The saw's table tips up by 85 degrees about two hinges at its front. Each hinge needs a block at the end of a frame tube, 120 a year.

The hinge axis is the datum; it runs along x. The tube, 100 wide and 120 high with 8 mm walls, ends 100 behind the axis, at the same height. It is S355 steel and can be welded. The block turns on a 40 mm pin in two flanged bushes, pressed in from both sides: 44 outside, 26 long with the flange, which is 2 thick. The fork round it has 111 between its cheeks, and shims fill the rest. The base lies 105 below the axis and mustn't be touched on the way up.

As the table starts to rise, the pin pushes each block back toward its tube with about 32 kN. It needs grease from above, in slurry.

The block continues the tube, so it has the same section, 100 x 120. It is milled from S235, which welds to the tube without trouble. From the tube's end it runs 160 forward, to 60 in front of the axis.

That leaves 38 of steel above, below and in front of the 44 bore. The front corners are 85 from the axis, so they pass the base with 20 to spare as the table tips. The pin's push goes straight back into the tube and presses the weld together.

With both flanges the block is 104 wide, which leaves 7 in the fork for shims. The bushes carry 32,000 / (2 x 26 x 40) = 15 MPa. Small chamfers at both mouths let them start straight.

A grease way drops from an M10 x 1 seat on top into the space between the bushes. Each block is bored loose, and a ground bar lines up the pair for welding.

CAD program (CadQuery, mm):

```python
"""Hinge block. About the hinge, which lies along x."""

import cadquery as cq

LEAD_IN = 0.8  # the chamfer at the mouth of a seat
HINGE_BUSH = (40, 53)
BUSH_WALL = 2
HINGE_Y = -800
HINGE_BLOCK = 160
FRAME_TUBE = (100, 120)
FRAME_HALF = 700

(w, h), back = FRAME_TUBE, -FRAME_HALF - HINGE_Y
hinge = (
    cq.Workplane("XY", origin=(0, back - HINGE_BLOCK / 2, 0))
    .box(w, HINGE_BLOCK, h)
    .faces(">X")
    .workplane(origin=(0, 0, 0))
    .hole(HINGE_BUSH[0] + 2 * BUSH_WALL)
    .edges("%CIRCLE")
    .chamfer(LEAD_IN)
    .faces(">Z")
    .workplane(origin=(0, 0, 0))
    .cboreHole(5.5, 10, 10, depth=h / 2)  # grease nipple, M10 x 1
)

result = hinge
```
